- The end of a push-pull rod whose length is set by a screw. This part joins the screw to the rod's pin.
- Datum: the pin's axis. A steel sleeve, 36.06 mm outside and 77 mm long, is pressed in centrally and turns on the pin.
- The screw's axis crosses the pin's axis at a right angle. The screw is 24 mm in diameter and starts 34 mm from the pin's axis. Its first 38 mm are plain; thread follows.
- Load: 55 kN along the screw, in either direction.
- The part works in a fork 78 mm wide.
- Rain and dust. 80 a year.

The part must grip a press-fit sleeve and pass 55 kN into a round bar. A flat eye cut from 20 mm S355 does it without forging or turning.

Round the 36 mm bore I keep a radius of 32 mm. That leaves 2 × 14 × 20 = 560 mm² beside the sleeve, or 98 MPa in tension. The tail is notched 24.4 mm wide, so the screw lies between two prongs and is centred by them. The notch starts 34 mm from the pin and leaves 16 mm of steel behind the sleeve.

The prongs end at 70 mm. The screw is therefore held over 36 mm, all of it plain bar, and the welds stay off the thread. Four seams of 36 mm share the load at 382 N per millimetre.

The blank is laser-cut, the bore reamed for the press fit, and eye and screw are zinc-plated together.

The part in CadQuery (millimetres):

```python
"""Adjusting eye."""

import math
import cadquery as cq


def sin(degrees):
    return math.sin(math.radians(degrees))


def cos(degrees):
    return math.cos(math.radians(degrees))


def slope(rise, run):
    return math.degrees(math.atan2(rise, run))


BUSH_D = 36
EYE_R = 32
LINK_T = 20
EYE_ROOT, EYE_TAIL, EYE_PRONG = 34, 70, 6  # from a rod's pin to the bottom of its eye's notch and to the tips of the prongs
ROD_THREAD = 24

shank = ROD_THREAD

notch = shank + 0.4
half_width = notch / 2 + EYE_PRONG

# where the upper flank touches the round of the eye
touch = slope(half_width, EYE_TAIL) + math.degrees(math.acos(EYE_R / math.hypot(EYE_TAIL, half_width)))
touch_x, touch_y = EYE_R * cos(touch), EYE_R * sin(touch)

eye = (
    cq.Workplane("XY")
    .moveTo(touch_x, -touch_y)
    .lineTo(EYE_TAIL, -half_width)
    .lineTo(EYE_TAIL, half_width)
    .lineTo(touch_x, touch_y)
    .threePointArc((-EYE_R, 0), (touch_x, -touch_y))
    .close()
    .moveTo(0, 0)
    .circle(BUSH_D / 2)
    .extrude(LINK_T)
    .cut(
        cq.Workplane("XY", origin=(EYE_ROOT, 0, 0))
        .box(EYE_TAIL, notch, LINK_T, centered=(False, True, False))
    )
)

result = eye
```
